A delivery robot's cabin needs a roof that holds its touchscreen, touch key and speaker grilles; 2,000 a year, indoors, wiped daily and pressed by guests' hands. With x rearward from the robot's axis and heights from the floor, in mm, the side covers' rim rises from 965 at x = −188 to 1,020 at x = 75 and stays level to x = 214, with sides at ±219, drawn in to ±216 at the front end, and corner radii of 55 in front and 75 behind; tongues on the covers rise 3 behind the rim at y = ±212.5, from x = −128 to −48. The screen's glass, 224 wide and 126 high, leans 12° about a centre at (−19, 0, 1,028), a 60 mm key disc, which also holds the microphone, lies at (124, 0, 1,047), 40 mm square speakers face up at (128, ±146) from a frame at 1,002, and 4.2 mm screws come up through that frame at (0, ±152) and (172, ±90).

One moulding in PC-ABS, 3 mm thick, joins the sloping screen to a level field with the key. PC-ABS is tougher than plain ABS where hands press.

- **Shape:** flat facets run from the level field at 1,047 mm down to the rim. All of them draw upward.
- **Screen:** the opening leaves 0.4 mm at each end of the glass, which lies flush.
- **Key:** a round hole of 60.6 mm.
- **Microphone:** it sits in the key disc, so the moulding has no hole for it. A 3 mm hole in the rear bevel, at (180, 60), would miss it by 82 mm and only let water in.
- **Speakers:** each has 30 holes of 3 mm at 8 mm pitch. A duct, 48 x 50 mm inside, reaches down to 0.3 mm over the frame and keeps the sound from spreading inside the cabin.
- **Fixing:** four bosses stand on the frame and take thread-forming screws from below, so no screw shows.
- **Surface:** a groove round the screen's field and a pad on the left bevel are 0.5 mm deep.

CAD program (build123d, mm):

```python
"""Top."""

import math
from functools import cache
from build123d import *

Z = Vector(0, 0, 1)
SIDES = (-1, 1)  # left, right
FAR = 400  # beyond the skin
WALL = 3
RIB_DRAFT = 0.55  # on ducts and in pilot holes
SEAM = 0.3  # the ducts' gap over the frame
PILOT = {2.9: 2.3, 3.5: 2.8, 4.2: 3.3}  # for thread-forming screws
WAIST_Z, WAIST = 701, (-181, 200, 201, 50, 70)
CROWN_Z, CROWN = 1020, (-188, 214, 219, 55, 75)
RIM_FRONT_Z, RIM_KINK_X, RIM_H = 965, 75, 7
TOP_Z, TOP_HALF, TOP_REAR, RIDGE_X, NOSE_X, SCREEN_TILT = 1047, 124, 160, 72, -104, 12
SCREEN_W, SCREEN_H, SCREEN_FROM_RIDGE = 224, 126, 93
TOP_KEY_D, TOP_KEY_X = 60, 124
GLASS, TOP_PAD, TOP_PAD_AT, TOP_RELIEF = (160, 238), (45, 48), (-17, -171), 0.5
GRILLE_X, GRILLE_Y, GRILLE_PITCH = 128, 152, 8
SHEET = 2
ROOF_Z = 1000
TOP_BOSSES = [(0, -152), (0, 152), (172, -90), (172, 90)]
SPEAKER_Y = 146
DUCT = (48, 50)


def tan(degrees):
    return math.tan(math.radians(degrees))


def grid(dx, dy, centre=(0, 0)):
    """The corners of a rectangle; its two ends if one size is 0."""
    return [(centre[0] + x, centre[1] + y) for x in sorted({-dx / 2, dx / 2}) for y in sorted({-dy / 2, dy / 2})]


def block(x0=-FAR, x1=FAR, y0=-FAR, y1=FAR, z0=-FAR, z1=1200):
    return Solid.make_box(x1 - x0, y1 - y0, z1 - z0, Plane((x0, y0, z0)))


def rod(d, start, way, length, draft=0):
    """A cylinder, or a cone that widens by draft."""
    plane = Plane(start, z_dir=way)
    return Solid.make_cone(d / 2, d / 2 + length * tan(draft), length, plane) if draft else Solid.make_cylinder(d / 2, length, plane)


def outline(points, radius=0, grow=0):
    with BuildSketch() as sketch:
        turn = sum(a[0] * b[1] - a[1] * b[0] for a, b in zip(points, [*points[1:], points[0]]))
        Polygon(*(points if turn > 0 else points[::-1]), align=None)
        if grow:
            offset(amount=grow, kind=Kind.INTERSECTION)
        if radius:
            fillet(sketch.vertices(), radius + grow)
    return sketch.face()


def panel(width, height, radius=0, centre=(0, 0), grow=0):
    a, b, c, d = grid(width, height, centre)
    return outline([a, c, d, b], radius, grow)


def prism(face, start, end, plane=Plane.XY):
    return Solid.extrude(plane.offset(start) * face, plane.z_dir * (end - start))


def ruled(*sections, plane=Plane.XY):
    """A solid with straight sides through (face, height) sections."""
    return Solid.make_loft([(plane.offset(h) * face).outer_wire() for face, h in sections], ruled=True)


def under(plane):
    return plane.location * block(-2 * FAR, 2 * FAR, -2 * FAR, 2 * FAR, -2 * FAR, 0)


def cut(*solids):
    add(list(solids), mode=Mode.SUBTRACT)


def holes(d, points, plane=Plane.XY, start=-FAR, end=1200):
    cut(*(rod(d, plane.from_local_coords((u, v, start)), plane.z_dir, end - start) for u, v in points))


def boss(screw, seat, way, length):
    return rod(2.1 * screw, seat, way, length, 0.6)


def pilot(screw, seat, way, depth):
    return rod(PILOT[screw] + 0.1, seat, way, depth, -RIB_DRAFT)


RIM_SLOPE = (CROWN_Z - RIM_FRONT_Z) / (RIM_KINK_X - CROWN[0])


def sizes_at(z):
    return [a + (b - a) * (z - WAIST_Z) / (CROWN_Z - WAIST_Z) for a, b in zip(WAIST, CROWN)]


def plan(sizes, inset=0):
    front, rear, half, front_r, rear_r = sizes
    with BuildSketch() as sketch:
        with Locations(((front + rear) / 2, 0)):
            Rectangle(rear - front - 2 * inset, 2 * (half - inset))
        fillet(sketch.vertices().group_by(Axis.X)[0], front_r - inset)
        fillet(sketch.vertices().group_by(Axis.X)[-1], rear_r - inset)
    return sketch.face()


def rim_z(x):
    return CROWN_Z - RIM_SLOPE * max(RIM_KINK_X - x, 0)


def over_rim(lift=0):
    return prism(outline([*((x, rim_z(x) + lift) for x in (-FAR, RIM_KINK_X, FAR)), (FAR, 1200), (-FAR, 1200)]), -FAR, FAR, Plane.XZ)


SCREEN_PLANE = Plane((RIDGE_X, 0, TOP_Z), (1, 0, tan(SCREEN_TILT)), (-tan(SCREEN_TILT), 0, 1))
SCREEN_PLACE = SCREEN_PLANE.location * Pos(-SCREEN_FROM_RIDGE, 0, 0)


def facet(a, b, c):
    normal = (Vector(b) - Vector(a)).cross(Vector(c) - Vector(a))
    return Plane(a, z_dir=normal if normal.Z > 0 else -normal)


def side_facet(side):
    half = side * sizes_at(CROWN_Z - 20)[2]
    return facet((0, half, rim_z(0) + RIM_H - 0.5), (RIM_KINK_X, half, CROWN_Z + RIM_H - 0.5), (RIDGE_X, side * (TOP_HALF - 1), TOP_Z))


@cache
def crown(inset=0):
    """The faceted top: a level field and the screen's slope, with bevels down to the rim."""
    edge = sizes_at(CROWN_Z - 20)
    front, nose_z = edge[0], TOP_Z - (RIDGE_X - NOSE_X) * tan(SCREEN_TILT)
    field = (NOSE_X, TOP_REAR, TOP_HALF, 20, 20)
    facets = [SCREEN_PLANE, facet((front, 0, rim_z(front) + RIM_H + 4), (front, 1, rim_z(front) + RIM_H + 4), (NOSE_X, 0, nose_z))]
    facets += [side_facet(side) for side in SIDES]
    with BuildPart() as part:
        add(ruled((plan(edge, inset - 1.2), RIM_FRONT_Z - 10), (plan(edge, inset), CROWN_Z + RIM_H - inset), (plan(field, inset / 3), TOP_Z - inset)))
        for plane in facets:
            split(bisect_by=plane.offset(-inset), keep=Keep.BOTTOM)
    return part.solid()


def top_reliefs():
    """The seam round the screen's field, and the sunken pad on the left bevel."""
    glass = lambda grow: prism(panel(*GLASS, 8, (SCREEN_PLACE.position.X + 3, 0), grow), RIM_FRONT_Z, TOP_Z + 1)
    pad = prism(panel(*TOP_PAD, 3, TOP_PAD_AT), RIM_FRONT_Z, TOP_Z)
    return [(glass(0.5) - glass(-0.5)) - under(SCREEN_PLANE.offset(-TOP_RELIEF)), pad - under(side_facet(-1).offset(-TOP_RELIEF))]


with BuildPart() as part:
    add(crown() & over_rim())
    cut(crown(WALL), *top_reliefs())
    cut(prism(panel(SCREEN_H * math.cos(math.radians(SCREEN_TILT)) + 1.6, SCREEN_W + 0.8, 1, (SCREEN_PLACE.position.X + 0.3, 0)), 0, 1200))
    holes(TOP_KEY_D + 0.6, [(TOP_KEY_X, 0)])
    holes(3, [(GRILLE_X + (i - 2.5) * GRILLE_PITCH, s * (GRILLE_Y + (k - 2) * GRILLE_PITCH)) for s in SIDES for i in range(6) for k in range(5)])
    for side in SIDES:  # ducts from the speakers to their grilles
        duct = lambda grow, spread: ruled(*((panel(*DUCT, 4, (GRILLE_X, side * SPEAKER_Y), grow + spread * h * tan(RIB_DRAFT)), ROOF_Z + SHEET + SEAM + h) for h in (0, 50)))
        add((duct(1.4, 1) - duct(0, -1)) & crown(WALL / 2))
    for x, y in TOP_BOSSES:
        add(boss(4.2, (x, y, ROOF_Z + SHEET), Z, 60) & crown(WALL / 2))
        cut(pilot(4.2, (x, y, ROOF_Z + SHEET), Z, 60) & crown(WALL))

result = part.part
```
